In each wing of a drone, two carbon strips 10 mm wide take the bending. This piece keeps them apart over the inner part of the wing and passes shear between them.

- Length: from the outer side of the fuselage fairing, x 0, to a hard point at x 317.
- The strips' facing sides are 29 mm apart at x 0 and 27 mm at x 317. Both follow the wing's skins, so neither is quite straight.
- A 3 mm root rib, x 0 to 3, crosses almost at a right angle, and both pieces must pass. The rib is open in its upper half.
- A 27 mm tube runs alongside. Its surface is 7.5 mm from the web's middle plane at x 0, and the gap widens outboard, to 13 mm at x 317.
- Shear at 3.8 g: up to 220 N.
- Everything is bonded, and the wing is never opened again.
- Two per aircraft, 240 a year.

Shear is small but for one place: at the root rib, where half the height is cut away, 220 N over 3 x 14 mm is about 5 MPa on average, and half as much again, 8 MPa, at the peak. Birch plywood of 3 mm, which bears about 9 MPa in shear, carries that with little to spare, and its edge gives the glue a fair width on the strips. It also stays well clear of the tube. The maker can cut it by laser, curved edges included, so no machining is needed.

Both long edges follow the strips at short steps, with 0.1 mm left for glue, so that the strips lie against the skins without being forced. The height falls from about 29 to 27 mm.

At the root the lower half is cut away over the rib's thickness, with 0.15 mm to spare. Rib and web slide into each other from above and below. That places the web's root end but not its direction: 0.3 mm of play over the rib's 3 mm lets it swing by about 5.5 degrees either way, and the notch, open at the end, stops the rib on one side only. So while the glue sets, the rib must be held upright and the web's far end on its line, with its middle plane 13 mm from the tube. The web is left solid.

CAD program (CadQuery, mm):

```python
"""Inner spar web.

X runs outboard from the root, as in the brief, and Y is 0 in the web's middle plane. Z counts from the drone's feet, so the web lies between about 220 and 249.
The wing's own stations count from the drone's middle: the root is at 112.
"""

import math
import cadquery as cq

SKIN = 1.1
PLY = 3
FIT = 0.1
PLAY = 0.3
WING_BOND = 0.25
ROOT_X = 112
HALF_SPAN = 1375
CHORD_Z = 228
WING_ROWS = [  # x, leading edge, trailing edge, thickness
    (30, 425, 690, 36), (ROOT_X, 426, 691, 36), (300, 432, 694, 35), (480, 446, 700, 33), (700, 473, 707, 30), (900, 505, 714, 26), (1060, 533, 719, 23),
    (1190, 568, 724, 18), (1250, 588, 726, 15), (1290, 606, 727, 13), (1337, 640, 729, 9), (1362, 672, 730, 5), (HALF_SPAN, 712, 730, 2)]
WING_TIP = HALF_SPAN + 2
CAMBER = 0.18  # a share of the thickness
EDGE = 1  # half the trailing edge
CAP = (10, 2)
MAIN_SPAR_Y = 526
MAIN_SPAR_SWEEP = 1
BOOM_X = 440
BLOCK_W = 22


def pace(station):
    return -math.sqrt(WING_TIP - station)


knots = [pace(r[0]) for r in WING_ROWS]
rates = [[(v - u) / (q - p) for u, v in zip(a[1:], b[1:])] for a, b, p, q in zip(WING_ROWS, WING_ROWS[1:], knots, knots[1:])]
slopes = [rates[0], *([2 * p * q / (p + q) if p * q > 0 else 0 for p, q in zip(a, b)] for a, b in zip(rates, rates[1:])), rates[-1]]


def row(station):
    """The sizes at a station, on curves that pass through the rows and never overshoot them."""
    passed = sum(knot <= pace(station) for knot in knots)
    k = min(max(passed - 1, 0), len(WING_ROWS) - 2)
    h = knots[k + 1] - knots[k]
    t = (pace(station) - knots[k]) / h
    return [(1 + 2 * t) * (1 - t) ** 2 * a + t * (1 - t) ** 2 * h * p + t * t * (3 - 2 * t) * b + t * t * (t - 1) * h * q
            for a, b, p, q in zip(WING_ROWS[k][1:], WING_ROWS[k + 1][1:], slopes[k], slopes[k + 1])]


def point(station, u):
    """A point of the wing's section; it runs round the section as u goes from -1 to 1."""
    lead, trail, thick = row(station)
    s = u * u
    half = 5 * thick * (0.2969 * abs(u) - 0.126 * s - 0.3516 * s**2 + 0.2843 * s**3 - 0.1036 * s**4) + EDGE * s  # NACA four-digit
    high = CHORD_Z + math.copysign(half, u) + 6.75 * CAMBER * thick * s * (1 - s) ** 2
    return cq.Vector(station, lead + (trail - lead) * s, high)


def height(x, y, side, inset):
    """Z of the upper (1) or lower (-1) surface, `inset` under the skin's outside."""
    lead, trail, _ = row(x)
    u = side * math.sqrt((y - lead) / (trail - lead))
    across = point(x, u + 1e-3) - point(x, u - 1e-3)
    normal = (point(x + 0.05, u) - point(x - 0.05, u)).cross(across).normalized()
    return point(x, u).z - normal.z * inset / (normal.y**2 + normal.z**2)


def on_line(x):
    """Y of the web's line at a station of the wing."""
    return MAIN_SPAR_Y + (x - ROOT_X) * math.sin(math.radians(MAIN_SPAR_SWEEP))


def under_skin(x, side, width):
    """How far up (1) or down (-1) a strip of that width on the web's line can reach."""
    return side * min(side * height(x, on_line(x) + y, side, SKIN + WING_BOND) for y in (width / 2, -width / 2))


def mid_depth(x):
    return round((under_skin(x, 1, PLY) + under_skin(x, -1, PLY)) / 2, 1)


def edge_of(start, end, side, width, inset=0):
    """The edge of the web, in the plane of its line."""
    count = round((end - start) / 50)
    stations = [start + FIT + (end - start - 2 * FIT) * k / count for k in range(count + 1)]
    return [(x - ROOT_X, under_skin(x, side, width) - side * inset) for x in stations]


start = ROOT_X
end = BOOM_X - BLOCK_W / 2

width, inset = CAP[0], CAP[1] + FIT
crossed = ROOT_X + PLY / 2  # the root rib's middle

web = (
    cq.Workplane("XZ")
    .polyline(edge_of(start, end, -1, width, inset) + edge_of(start, end, 1, width, inset)[::-1])
    .close()
    .extrude(PLY / 2, both=True)
)
notch = (
    cq.Workplane("XZ")
    .center(crossed - ROOT_X, mid_depth(crossed) - 15)
    .rect(PLY + PLAY, 30)
    .extrude(PLY, both=True)
)

result = web.cut(notch)
```
